Under a vacuum chamber at 150 °C lies a 10 mm pad of soft fibre board that needs a cover to hold it up and protect it. The chamber's underside is 256 mm square with 16 mm corners, and has M4 threads at x and y ±85 mm from its centre; spacers in the pad take the screws' force. Fittings already in place must pass: a 40 mm flange at (0, 106), hexagons of 16 mm at (0, −113), (55, 55) and (−136.5, 0), of 12 mm at (4, 0) and 10 mm at (−20, 0), and a sensor and an earth stud, each within 12 mm, at (±88, 0). Thirty are made yearly.

The cover only carries the pad, so a flat 1.5 mm sheet is stiff enough between screws 170 mm apart. Bright 304 stays clean at 150 °C, and its outer face radiates little of the heat that comes through the pad. It is laser-cut to the chamber's own outline, 256 mm square with 16 mm corners, and needs no folds.

The sheet must pass over fittings that are already in place. The two central hexagons get holes of 16 and 14 mm, the sensor and earth stud 14 mm, and the fitting at (55, 55) gets 22 mm.

A closed 42 mm hole for the flange would leave a strip of only 1 mm at the edge. It is therefore a slot, open to the rear; the front fitting has a 20 mm slot of the same kind. The fitting at the left just overlaps the outline, so the edge is notched by 2.5 mm there. Four 4.5 mm holes take the screws.

The model, in build123d:

```python
"""Lagging cover."""

import math
from build123d import *

SIDES = (-1, 1)
CLEAR = {3: 3.4, 4: 4.5, 5: 5.5, 6: 6.6, 8: 9, 12: 12.5}
SHEET = 1.5
BOSS = 256
BOSS_R = 16
GUARD_X = -136.5
INLET_Y = -113
OUTLET_PORT_Y = 106
WALL_SENSOR_X = 88
LAGGING_SCREWS = 170
LAGGING_HOLE = 14
CUTOUT_AT = (55, 55)
CUTOUT_HOLE = 22
COIL_STEM = 6
COIL_X, PROBE_X, PROBE_D = 4, -20, 3
SHEATHS = {COIL_STEM: COIL_X, PROBE_D: PROBE_X}
FEEDS = {COIL_STEM: (10, 7.5, 12), PROBE_D: (8, 5, 10)}  # by sheath: thread, mouth of the cone, hexagon
KF = {16: (30, 17.2, 20, 16), 25: (40, 26.2, 28, 24), 50: (75, 52.2, 57, 50)}  # flange, recess, tube, bore


def corners(across, along):
    return [(i * across / 2, j * along / 2) for i in SIDES for j in SIDES]


def pierce(d, places, reach=100):
    """Holes right through, along z."""
    with Locations(*places):
        Cylinder(d / 2, 2 * reach, mode=Mode.SUBTRACT)


def slab(w, h, r, zs, centre=(0, 0), mode=Mode.ADD):
    with BuildSketch(Plane.XY.offset(zs[0])) as outline:
        with Locations(centre):
            RectangleRounded(w, h, r)
    extrude(outline.sketch, zs[1] - zs[0], mode=mode)


def obround(length, width, zs, centre=(0, 0), angle=0, mode=Mode.ADD):
    with BuildSketch(Plane.XY.offset(zs[0])) as outline:
        with Locations(centre):
            SlotOverall(length, width, rotation=angle)
    extrude(outline.sketch, zs[1] - zs[0], mode=mode)


t = SHEET
screw_hole = CLEAR[4]

with BuildPart() as part:
    slab(BOSS, BOSS, BOSS_R, (-t, 0))
    for sheath, x in SHEATHS.items():
        pierce(FEEDS[sheath][2] + 4, [(x, 0)])
    for y, width in ((INLET_Y, 20), (OUTLET_PORT_Y, KF[25][0] + 2)):
        obround(BOSS - 2 * abs(y) + width, width, (-t, 0), (0, math.copysign(BOSS / 2, y)), 90, Mode.SUBTRACT)
    pierce(LAGGING_HOLE, [(side * WALL_SENSOR_X, 0) for side in SIDES])
    pierce(CUTOUT_HOLE, [CUTOUT_AT, (GUARD_X, 0)])
    pierce(screw_hole, corners(LAGGING_SCREWS, LAGGING_SCREWS))

result = part.part
```
